The rear half of a micrometer's housing covers the encoder and holds a CR2032 cell that users change themselves; 20,000 a year, from mould tools that can't unscrew. With x from the anvil's face, y from the spindle's axis and depth from the mid-plane, 2 x 12 mm tapping screws join it to the front half at (91.5, -17.3) and (103.5, -16.5), through 3.8 mm holes in a frame with seats at 3.2 mm depth, and at (100.4, 7.2), where the halves meet at the mid-plane. The 7 mm frame and its 16 mm boss enter at the left, a 19.2 mm sleeve cup grips the right end from x = 136.7 to 138.8, the rotor next to the cell turns at 5.5 mm radius, necked to 4.3 mm from x = 97.5 to 102.5 where it passes the third screw, and the cell, centred at (110.5, -3.9), has an M22 x 0.75 lid 2.5 mm thick and two contact strips 3.2 mm wide, screwed 13.1 mm from its centre at 200° and 315°.

Depth is what the cell costs, so the shell is built up from the rotor. The well's floor starts at 6.6 mm, 1.1 mm clear of the rotor, and is 1.2 mm thick. Cell and lid add 3.2 and 2.5 mm, which puts the back at 13.5 mm with the lid flush.

The shell is moulded in ABS with 1.5 mm walls, 1.2 mm where the flat tail covers the frame, and 1.5° of draft outside. The lid's thread is cut afterwards, because the tool can't unscrew. A funnel below it leads the cell into the 20.3 mm well.

Windows in the well let the contacts reach the cell. Each strip sits between two cheeks 0.6 mm high and 3.25 mm apart, which stop it turning about its single screw.

Posts bear on the frame's seats. The case screws sit in counterbores at 5.2 mm depth, so 6.8 mm of each reaches past the mid-plane into the front half. At the right end a half-round spigot of 19 mm diameter enters the sleeve's cup.

The part in CadQuery (millimetres):

```python
"""Back shell. It is drawn with depth from the mid-plane as +z, then mirrored, so the finished part's back faces -z."""

import cadquery as cq
from math import cos, hypot, radians, sin, tan

SLIP = 0.1
FRAME_T = 7
FORGE_DRAFT = 5
BOSS_X = 78.5
BOSS_D = 16
BOSS_BLEND = 2.5
BOSS_END = 94.3
LUG_END = 134
POST_Z = 3.2
SLEEVE_WEB = 138.8
SPIGOT_D = 19
SLEEVE_HUB = 15.6
FACE_Z = 13.5
WALL = 1.5
DRAFT = 1.5
CLEAR = 0.2
FORGE_CLEAR = 0.5
LEFT, RIGHT, TOP, BOTTOM = 92.3, 136.5, 10.7, -23
SCOOP = [(108.5, BOTTOM), (121, -16.3), (RIGHT, -12.9)]
TAIL_X, TAIL_Y, TAIL_Z, SLOT_END = 78.8, -14.2, 5.2, 95.7
FLANK_FOOT = 86.2
FLANK_X = 97.5
SLOPE_FOOT = -23.3
CREASE_R = 2.8
NOSE_Y, NOSE_R, NOSE_ANGLE = -3, 12.1, 52
BACK_KNEE, BACK_EDGE, SPIGOT_END = -15.2, 2.2, SLEEVE_WEB - 0.1
SMALL_PILOT = 0.85
FRAME_POSTS, TOP_POST, SCREW_SEAT = [(91.5, -17.3), (103.5, -16.5)], (100.4, 7.2), 5.2
CELL_AT = (110.5, -3.9)
CELL_T = 3.2
LID_D, LID_PITCH, LID_T, LID_TAPPED = 22, 0.75, 2.5, 2.9
WELL_D, WELL_OD, FLOOR_T = 20.3, 24, 1.2
FLOOR_Z = FACE_Z - LID_T - CELL_T - FLOOR_T
CONTACT_R = 13.1
CONTACT_W = 3.2
MINUS_ANGLE = 200
PLUS_ANGLE = 315
PLUS_LEGS = (1.9, 2.1)
WRAP_BEND = 60
CHEEK_W = 1.1
CHEEK_H = 0.6


def polar(radius, angle, centre=(0, 0)):
    return centre[0] + radius * cos(radians(angle)), centre[1] + radius * sin(radians(angle))


def boss(start, end, grow=0):
    """A round on the spindle's axis, blended into the plate, with drafted ends."""
    radius, half, lean = BOSS_D / 2 + grow, FRAME_T / 2 + grow, BOSS_D * tan(radians(FORGE_DRAFT))
    plate = (
        cq.Workplane("YZ", origin=(start, 0, 0))
        .polyline([(0, half), (-radius - 2, half), (-radius - 2.4, 0), (-radius - 2, -half), (0, -half)])
        .close()
        .extrude(end - start)
    )
    ends = (
        cq.Workplane("XZ")
        .polyline([(start, 0), (start + lean, -BOSS_D), (end - lean, -BOSS_D), (end, 0), (end - lean, BOSS_D), (start + lean, BOSS_D)])
        .close()
        .extrude(2 * BOSS_D, both=True)
    )
    return (
        cq.Workplane("YZ", origin=(start, 0, 0))
        .circle(radius)
        .extrude(end - start)
        .union(plate)
        .edges(cq.selectors.BoxSelector((start + 1, -radius, -radius), (end - 1, -0.1, radius)))
        .fillet(BOSS_BLEND - grow)
        .intersect(ends)
    )


def outline(inset):
    """The housing's outline before the scoop, moved in by the inset."""
    left, right, top = LEFT + inset, RIGHT - inset, TOP - inset
    step, bottom = TAIL_Y - inset, BOTTOM + inset
    lean = 1.2 / (TAIL_Y - BOTTOM)
    tail = [TAIL_X + (y - BOTTOM) * lean + inset * hypot(1, lean) for y in (step, bottom)]
    corners = [(right, top), (left, top), (left, step), (tail[0], step), (tail[1], bottom), (right, bottom)]
    sketch = cq.Sketch().polygon(corners + corners[:1])
    for corner, radius in ((corners[0], 2.6 - inset), (corners[2], 4 + inset), (corners[3], 2 - inset)):
        sketch = sketch.vertices(cq.selectors.NearestToPointSelector((*corner, 0))).fillet(radius).reset()
    return sketch


def housing_plan(inset=0, top=FACE_Z):
    """The housing's outline, drawn up with its draft."""
    lean = tan(radians(DRAFT))
    arc = cq.Edge.makeThreePointArc(*[cq.Vector(x, y, 0) for x, y in SCOOP])
    centre, radius = arc.arcCenter(), arc.radius() + inset
    scoop = cq.Solid.makeCone(
        radius - lean, radius + (top + 1) * lean, top + 2, cq.Vector(centre.x, centre.y, -1), cq.Vector(0, 0, 1)
    )
    return (
        cq.Workplane()
        .placeSketch(outline(inset), outline(inset + top * lean).moved(cq.Location((0, 0, top))))
        .loft(ruled=True)
        .cut(cq.Workplane(obj=scoop))
    )


def hump(inset, top):
    """The housing's relief: it rises from the flat tail by a flank on the left and a slope at the bottom."""
    def station(foot, head, z):
        slope = (FACE_Z - TAIL_Z) / (head - foot)
        return foot + (z + inset * hypot(1, slope) - TAIL_Z) / slope

    tail, far = TAIL_Z - inset, RIGHT + 5
    flank = (
        cq.Workplane("XZ")
        .polyline([(station(FLANK_FOOT, FLANK_X, 0), 0), (far, 0), (far, top), (station(FLANK_FOOT, FLANK_X, top), top)])
        .close()
        .extrude(200, both=True)
    )
    slope = (
        cq.Workplane("YZ")
        .polyline([(station(SLOPE_FOOT, BACK_KNEE, 0), 0), (15, 0), (15, top), (station(SLOPE_FOOT, BACK_KNEE, top), top)])
        .close()
        .extrude(200, both=True)
    )
    plate = cq.Workplane(origin=(60, -40, 0)).rect(far - 60, 55, centered=False).extrude(tail, both=True)
    return (
        flank.intersect(slope)
        .edges(cq.selectors.BoxSelector((60, -40, 1), (far - 1, 14, top + 1)))
        .fillet(CREASE_R - inset)
        .union(plate)
        .edges(cq.selectors.BoxSelector((61, -39, tail - 0.1), (far - 1, 14, tail + 0.1)))
        .fillet(4 + inset)
    )


def housing(inset=0, top=FACE_Z):
    """Half of the housing as a solid; with an inset, the room in it."""
    nose = NOSE_R - inset / cos(radians(NOSE_ANGLE))
    # the upper corner runs out in a cone round the boss
    corner = (
        cq.Workplane()
        .polyline([(LEFT + run, NOSE_Y + nose + run * tan(radians(NOSE_ANGLE))) for run in (-1, 10)] + [(LEFT - 1, 30)])
        .close()
        .revolve(90, (0, NOSE_Y, 0), (1, NOSE_Y, 0))
    )
    return (
        housing_plan(inset, top)
        .faces(">Z")
        .edges()
        .filter(lambda e: e.Center().y > TOP - 3 or e.Center().x > RIGHT - 3)
        .fillet(max(BACK_EDGE - inset, 0.5))
        .intersect(hump(inset, top + 0.02))
        .cut(corner)
    )


def openings():
    """Where frame and sleeve pass through a shell's wall."""
    slot = (
        cq.Workplane(origin=(70, -30, 0))
        .rect(SLOT_END - 70, 30, centered=False)
        .extrude(FRAME_T / 2 + FORGE_CLEAR, both=True)
    )
    hub = cq.Workplane("YZ", origin=(LUG_END, 0, 0)).circle(SLEEVE_HUB / 2 + CLEAR).extrude(6)
    return boss(BOSS_X, BOSS_END + 2.7, FORGE_CLEAR).union(slot).union(hub)


def shell():
    body = housing()
    beside = cq.Vertex.makeVertex(*SCOOP[1], 3)
    scoop = min(body.faces().vals(), key=lambda f: f.distance(beside))
    body = body.newObject([e for e in scoop.Edges() if e.BoundingBox().zmin > 1]).fillet(1.8)
    # the edge between the upper wall and the cone round the boss
    body = body.edges(cq.selectors.NearestToPointSelector((LEFT + 2, TOP, 5.5))).fillet(1)

    # half spigot for the sleeve
    run = SPIGOT_D * tan(radians(DRAFT))
    end = (
        cq.Workplane("XZ")
        .polyline([(RIGHT - 2, -SPIGOT_D), (SPIGOT_END + run, -SPIGOT_D), (SPIGOT_END - run, SPIGOT_D), (RIGHT - 2, SPIGOT_D)])
        .close()
        .extrude(SPIGOT_D, both=True)
    )
    spigot = (
        cq.Workplane("YZ", origin=(RIGHT - 1, 0, 0))
        .moveTo(SPIGOT_D / 2, 0)
        .threePointArc((0, SPIGOT_D / 2), (-SPIGOT_D / 2, 0))
        .close()
        .extrude(SPIGOT_END - RIGHT + 2)
        .intersect(end)
    )
    return body.union(spigot).cut(housing(WALL, FACE_Z - WALL)).cut(openings())


def post(d, start, end, *places):
    """Rounds that widen by the draft from start to end."""
    rise = end - start
    cone = cq.Solid.makeCone(
        d / 2, d / 2 + abs(rise) * tan(radians(0.7)), abs(rise), cq.Vector(0, 0, start), cq.Vector(0, 0, rise)
    )
    return cq.Workplane().pushPoints(places).eachpoint(lambda location: cone.moved(location))


def back_recesses():
    # Cell well, with a funnel under the lid's thread, and the screws' counterbores
    floor, funnel, core = FLOOR_Z + FLOOR_T, FACE_Z - LID_TAPPED - 1.2, LID_D - LID_PITCH
    profile = [(0, floor), (WELL_D, floor), (WELL_D + 0.04, funnel - 0.3), (core, funnel), (core + 0.1, FACE_Z + 1), (0, FACE_Z + 1)]
    return (
        cq.Workplane("XZ")
        .polyline([(d / 2, z) for d, z in profile])
        .close()
        .revolve(360, (0, 0, 0), (0, 1, 0))
        .translate((*CELL_AT, 0))
        .union(post(4.2, SCREW_SEAT, FACE_Z + 1, *FRAME_POSTS, TOP_POST))
    )


def contact_boss():
    """Two cheeks keep the contact from turning about its screw."""
    length, width = PLUS_LEGS[0], CONTACT_W + 2 * CHEEK_W
    low, high = (2 * z * tan(radians(0.7)) for z in (-CHEEK_H, FACE_Z - FLOOR_Z))
    return (
        cq.Workplane(origin=(-length / 2, 0, FLOOR_Z - CHEEK_H))
        .rect(length + low, width + low)
        .workplane(offset=FACE_Z - FLOOR_Z + CHEEK_H)
        .rect(length + high, width + high)
        .loft(ruled=True)
        .cut(cq.Workplane().box(3 * CONTACT_W, CONTACT_W + SLIP / 2, FLOOR_Z, centered=(True, True, False)))
        .union(post(CONTACT_W, FLOOR_Z, FACE_Z, (0, 0)))
    )


window_top = FACE_Z - LID_TAPPED + 0.2
inner, outer = WELL_D / 2 - 1.2, WELL_OD / 2 + 1
first, last = PLUS_ANGLE - WRAP_BEND - 10, PLUS_ANGLE + 11
middle = (first + last) / 2

# window of the plus contact
plus_window = (
    cq.Workplane()
    .moveTo(*polar(inner, first, CELL_AT))
    .lineTo(*polar(outer, first, CELL_AT))
    .threePointArc(polar(outer, middle, CELL_AT), polar(outer, last, CELL_AT))
    .lineTo(*polar(inner, last, CELL_AT))
    .threePointArc(polar(inner, middle, CELL_AT), polar(inner, first, CELL_AT))
    .close()
    .extrude(window_top)
)

# window of the minus contact
minus_window = (
    cq.Workplane()
    .center(3.6, 0)
    .rect(12, CONTACT_W + 0.8)
    .extrude(window_top)
    .rotate((0, 0, 0), (0, 0, 1), MINUS_ANGLE)
    .translate((*CELL_AT, 0))
)

fittings = post(WELL_OD, FLOOR_Z, FACE_Z, CELL_AT).cut(plus_window).cut(minus_window)
bosses = [polar(CONTACT_R, angle, CELL_AT) for angle in (MINUS_ANGLE, PLUS_ANGLE)]
for place, angle in zip(bosses, (MINUS_ANGLE, PLUS_ANGLE)):
    fittings = fittings.union(contact_boss().rotate((0, 0, 0), (0, 0, 1), angle).translate((*place, 0)))
fittings = (
    fittings
    .union(post(2.6, FLOOR_Z + 0.3, FACE_Z, polar(CONTACT_R + 2, PLUS_ANGLE, CELL_AT)))  # web to the wall
    .union(post(6.2, POST_Z, FACE_Z, *FRAME_POSTS, TOP_POST))
    .union(post(4.3, 0, POST_Z, TOP_POST))
    .union(post(3, 0, POST_Z, (TOP_POST[0], TOP_POST[1] + 1.5)))
    .intersect(housing(WALL / 2, FACE_Z - WALL / 2))
)

thread = cq.Workplane(origin=(*CELL_AT, FACE_Z - LID_TAPPED)).circle(LID_D / 2).extrude(FACE_Z)
back = (
    shell()
    .union(fittings)
    .cut(back_recesses())
    .cut(thread)
    .cut(post(SMALL_PILOT, FLOOR_Z + 4.2, -1, *bosses))
    .cut(post(2.2, SCREW_SEAT + 0.5, -1, *FRAME_POSTS, TOP_POST))
)

result = back.mirror("XY")
```
